A circuit breaker's solenoid needs a return path for its magnetic field. The same part carries the bimetal and leads the arc. Origin: solenoid axis, at the middle of the sleeve's support; x toward the bimetal, z to the front, in mm.

- It grips a plastic sleeve, 7.3 across, at x 0.
- The coil, radius 5.6, spans x 3.4 to 16.8. Keep 1 mm off.
- Below lies a stack of arc plates, its top at z −8.9. The arc needs a gap of 1.1 and a smooth conducting face above it.
- The bimetal's foot, 5.5 wide, stands with its face at x 26, y 2.1 to 7.6, z −12.8 to −8.5.
- An M2.5 screw at x 28.5, y −2.5, z 4.9 pushes toward the coil. It must tilt the bimetal for good, without moving the sleeve.
- Case ribs at x −0.7 and 14.5 locate the part. The case is open from y −5.6 to 9.4.
- 2 million a year.

Field, arc and adjustment can share one piece of soft steel, stamped and bent from 1.2 mm DC01 and copper-plated.

The floor runs under the coil, and its underside lies 1.1 mm above the top arc plate. At one end it turns up into a wall with a 7.24 mm hole, which holds the 7.3 mm sleeve by press fit. Shoulders on the floor and the face of this wall fit between the case's ribs with 0.1 mm at each end.

At the other end a tongue turns down for the bimetal, and an arm 6.1 mm wide turns up to meet the screw. Both hang on the floor by a neck only 3 mm wide. The neck has half the arm's strength, so it yields first, and arm, tongue and bimetal tilt as one. With steel that yields at 200 MPa this takes 3 x 1.2²/4 x 200 = 216 N mm, or 18 N from the screw at 12.1 mm. The wall and sleeve stay where they are.

CAD program (CadQuery, mm):

```python
"""Yoke. The brief's origin lies at x 7.4, y 1.9, z 33.8 here, and x and y run the other way."""

import math

import cadquery as cq

AXIS_Y = 1.9
AXIS_Z = 33.8
YOKE_T, YOKE_R, YOKE_Z, YOKE_FRONT, YOKE_WALL_R = 1.2, 0.7, 26.6, 7.4, 5.3
SLEEVE_R = 3.65
BIMETAL_X = -19.6
BIMETAL_T = 1
BIMETAL_Y = (-5.7, -0.2)
FOOT_Z = 21
ARM_X, ARM_Y, ARM_TOP = -21.1, (1.1, 7.2), 41  # the face of the yoke that the calibration screw bears on


def strip(path, t, r, y0, y1):
    """Extrudes a strip that is bent from level to upright along a centre line, with inner radius r."""
    (x0, z0), (x1, _), (_, z1) = path
    dx, dz = math.copysign(1, x1 - x0), math.copysign(1, z1 - z0)
    bend_x, bend_z = x1 - dx * (t / 2 + r), z0 + dz * (t / 2 + r)
    return (
        cq.Workplane("XZ", origin=(0, y0, 0))
        .moveTo(x0, z0 + dz * t / 2)
        .lineTo(bend_x, z0 + dz * t / 2)
        .tangentArcPoint((x1 - dx * t / 2, bend_z), relative=False)
        .lineTo(x1 - dx * t / 2, z1)
        .lineTo(x1 + dx * t / 2, z1)
        .lineTo(x1 + dx * t / 2, bend_z)
        .tangentArcPoint((bend_x, z0 - dz * t / 2), relative=False)
        .lineTo(x0, z0 - dz * t / 2)
        .close()
        .extrude(y0 - y1)
    )


TONGUE_X, FORK_X = BIMETAL_X + BIMETAL_T + YOKE_T / 2, -16
YOKE_LEGS = [  # path from the floor, and from y to y: the wall for the sleeve, the tongue for the bimetal, and the arm for the calibration screw
    ([(0, YOKE_Z), (YOKE_FRONT, YOKE_Z), (YOKE_FRONT, AXIS_Z)], AXIS_Y - YOKE_WALL_R, AXIS_Y + YOKE_WALL_R),
    ([(FORK_X, YOKE_Z), (TONGUE_X, YOKE_Z), (TONGUE_X, FOOT_Z)], *BIMETAL_Y),
    ([(FORK_X, YOKE_Z), (ARM_X + YOKE_T / 2, YOKE_Z), (ARM_X + YOKE_T / 2, ARM_TOP)], *ARM_Y)]
NECK = (-13.5, 2.2, -11.5, 5.2)  # half as strong as the arm: the screw bends it, and so tilts arm, tongue and bimetal as one
YOKE_FLOOR = [(-7, -7.3, 5.5, 7.3), (NECK[2], -5.7, -7, 5.7), NECK, (FORK_X, BIMETAL_Y[0], NECK[0], ARM_Y[1])]
YOKE_HOLE = 2 * SLEEVE_R - 0.06


yoke = cq.Workplane("XY")
for x0, y0, x1, y1 in YOKE_FLOOR:
    yoke = yoke.union(
        cq.Workplane("XY", origin=(x0, y0, YOKE_Z - YOKE_T / 2))
        .box(x1 - x0, y1 - y0, YOKE_T, centered=False)
    )
for path, y0, y1 in YOKE_LEGS:
    yoke = yoke.union(strip(path, YOKE_T, YOKE_R, y0, y1))

wall = cq.Workplane("YZ", origin=(YOKE_FRONT, AXIS_Y, AXIS_Z))
yoke = yoke.union(wall.circle(YOKE_WALL_R).extrude(YOKE_T / 2, both=True))
yoke = yoke.cut(wall.circle(YOKE_HOLE / 2).extrude(YOKE_T / 2, both=True))

result = yoke
```
